Two of these carry each bumper rail of a 67 kg patrol robot, and people lift the robot by the rails. One part should serve front and rear.

Measure y inward from the rail's back face and z up from the underside of the robot's floor.
- The rail is a box 15 mm deep that spans z 1 to 31. M5 screws come through its back wall towards you at x ±20, z 20. Their heads are inside the rail, and nobody can hold a nut behind.
- The floor has M5 threads at x 0, y 122 and 182, open from below. Its edge is at y 72 in front and y 94 at the rear.
- Loads act at the rail's middle, y −7.5: 350 N down when someone leans on the rail's end, 165 N up when the robot is carried.
- Nothing, screw heads included, may hang more than 10 mm below the floor.

It lives in road spray. Yearly need: 400.

Leaning on the rail is the worst case. The moment at the first floor screw is 350 N x 129.5 mm = 45 N m. A flat foot 66 x 5 mm, less its 5.5 mm hole, then sees 180 MPa. Mild steel would leave a factor of 1.3, so I take S355 and get 2.

The part is an L, laser-cut and bent once with a 7.5 mm inner radius, then tumbled and powder coated against spray. The foot lies flat under the floor and ends 14 mm past the second screw. With M5 button heads it hangs less than 8 mm below.

The upright ends at z 28, within the rail's height. Its two holes are tapped M5 in the full 5 mm, because no nut can be held there. All holes are placed from the rail's back, so the same arm fits both ends.

The part in build123d (millimetres):

```python
"""Bumper arm. Its upright lies on y = 0, and its foot points to +Y.

Here z is measured from the ground: the underside of the robot's floor, the brief's z 0, lies at z = 85.
"""

import math
from build123d import *

CLEAR = {2: 2.4, 3: 3.4, 4: 4.5, 5: 5.5, 6: 6.6}
TUB_Z0 = 85
BUMPER_Z1 = 116
ARM_W = 66
ARM_T = 5
ARM_TOP = 113
ARM_HOLES = (122, 182)
ARM_RAIL_HOLES = (-20, 20)


def rounded(corners):
    """A face from corners (x, y, radius)."""
    points = [Vector(c[0], c[1]) for c in corners]
    ends = []
    for a, p, b, c in zip(points[-1:] + points, points, points[1:] + points[:1], corners):
        r, u, v = c[2] if len(c) > 2 else 0, (a - p).normalized(), (b - p).normalized()
        half = math.radians(u.get_angle(v)) / 2
        ends.append((p + u * (r / math.tan(half)), p + (u + v).normalized() * (r / math.sin(half) - r), p + v * (r / math.tan(half))) if r else (p, None, p))
    edges = []
    for (start, mid, end), following in zip(ends, ends[1:] + ends[:1]):
        edges += ([Edge.make_three_point_arc(start, mid, end)] if mid else []) + [Edge.make_line(end, following[0])]
    face = Face(Wire(edges))
    return face if face.normal_at().Z > 0 else -face


def prism(corners, plane, start, end):
    """The outline on that plane, from start to end along its normal."""
    return Solid.extrude(plane.offset(start) * rounded(corners), plane.z_dir * (end - start))


def level(z):
    return Plane.XY.offset(z)


def holes(plane, spots, d, depth):
    """Plain holes into the piece under that plane."""
    add([Solid.make_cylinder(d / 2, depth, Plane(plane.from_local_coords((x, y, 0)), z_dir=-plane.z_dir)) for x, y in spots], mode=Mode.SUBTRACT)


def folded(line, t, r):
    """The section of a sheet whose outer face follows line, with its thickness to the left and that inner bend radius."""
    points = [Vector(p) for p in line]
    ways = [(b - a).normalized() for a, b in zip(points, points[1:])]
    outer, inner = [], []
    for p, u, v in zip(points, ways[:1] + ways, ways + ways[-1:]):
        turn, mitre = u.cross(v).Z, Vector(0, 0, 1).cross(u + v) * (t / (1 + u.dot(v)))
        radii = (0, 0) if abs(turn) < 1e-9 else (r + t, r) if turn > 0 else (r, r + t)
        outer.append((p.X, p.Y, radii[0]))
        inner.append((p.X + mitre.X, p.Y + mitre.Y, radii[1]))
    return outer + inner[::-1]


def along_x(section, x0, x1):
    return prism(section, Plane.YZ, x0, x1)


RAIL_SCREW_Z = BUMPER_Z1 - 11

with BuildPart() as arm:
    add(along_x(folded([(0, ARM_TOP), (0, TUB_Z0 - ARM_T), (ARM_HOLES[1] + 14, TUB_Z0 - ARM_T)], ARM_T, 1.5 * ARM_T), -ARM_W / 2, ARM_W / 2))
    holes(level(TUB_Z0), [(0, y) for y in ARM_HOLES], CLEAR[5], ARM_T)
    holes(Plane.XZ, [(x, RAIL_SCREW_Z) for x in ARM_RAIL_HOLES], 5, ARM_T)

result = arm.part
```
